- The loose link in a robot's swivel stop: a lug on the turret pushes it over until it lies on a buffer, so the turret can make a full turn first.
- Datum: its vertical pin, 28 across, 430 from the swivel axis.
- The lug is 32 wide and reaches 290 from the swivel axis. It overlaps the dog's level by 50.
- Two buffers, 100 long, centred 112 from the pin. Their faces lie 23 outside lines drawn from the pin at 20° either side.
- A buffer pressed to half its 64 thickness pushes back with 210 kN. The lug must still be on the dog then.
- Room: 61 high; 42 to each side of the pin and 80 behind it.
- It must swing freely, outdoors-dirty, after years without a hit. 1,500 a year.

This is a beam: pin at one end, lug near the other, buffer between. With the buffer half pressed the lug has slid out to about 172 from the pin, so the dog is 177 long, just enough.

The lug then pushes with 210 × 112 / 172 = 137 kN and the pin holds 73. With the buffer's force spread over its 100 length, bending peaks at about 5.8 kN m. A section 46 wide and 60 high has 60 × 46² / 6 = 21,200 mm³, so it sees 275 MPa. S355 plate of that thickness yields at roughly 335, so it holds, without much to spare.

A solid profile like this is flame-cut from 60 plate; only its thickness, with 1 to spare in the room, and the hole need accuracy. Rolled plate of 60 can come more than 1.5 too thick, which would jam the dog in its room, so one face is milled down to 60 wherever the plate is over that. The hole is drilled 28.5, loose on the pin so that dirt and powder coat don't jam it. Round it the heel widens to 64, which leaves about 18 of steel on each side.

The model, in OpenSCAD:

```openscad
// Swivel dog.

$fn = 96;
eps = 0.1;

DOG_L = 177;
DOG_W = 46;
DOG_T = 60;
DOG_HEEL = 32;
DOG_PIN = 28;
DOG_R = 6;

// An outline that is symmetric about the x axis, from its corners on the +y side.
function both_sides(points) = concat(
    points,
    [for (i = [len(points) - 1 : -1 : 0]) [points[i][0], -points[i][1]]]
);

// Rounds the outer corners, then the inner ones.
module rounded(r) {
    offset(r = -r) offset(delta = r)
        offset(r = r) offset(delta = -r)
            children();
}

difference() {
    linear_extrude(height = DOG_T)
        rounded(DOG_R)
            polygon(both_sides([
                [DOG_L, DOG_W / 2],
                [44, DOG_W / 2],
                [14, DOG_HEEL],
                [-14, DOG_HEEL],
                [-DOG_HEEL, 14]
            ]));

    translate([0, 0, -eps])
        cylinder(d = DOG_PIN + 0.5, h = DOG_T + 2 * eps);
}
```
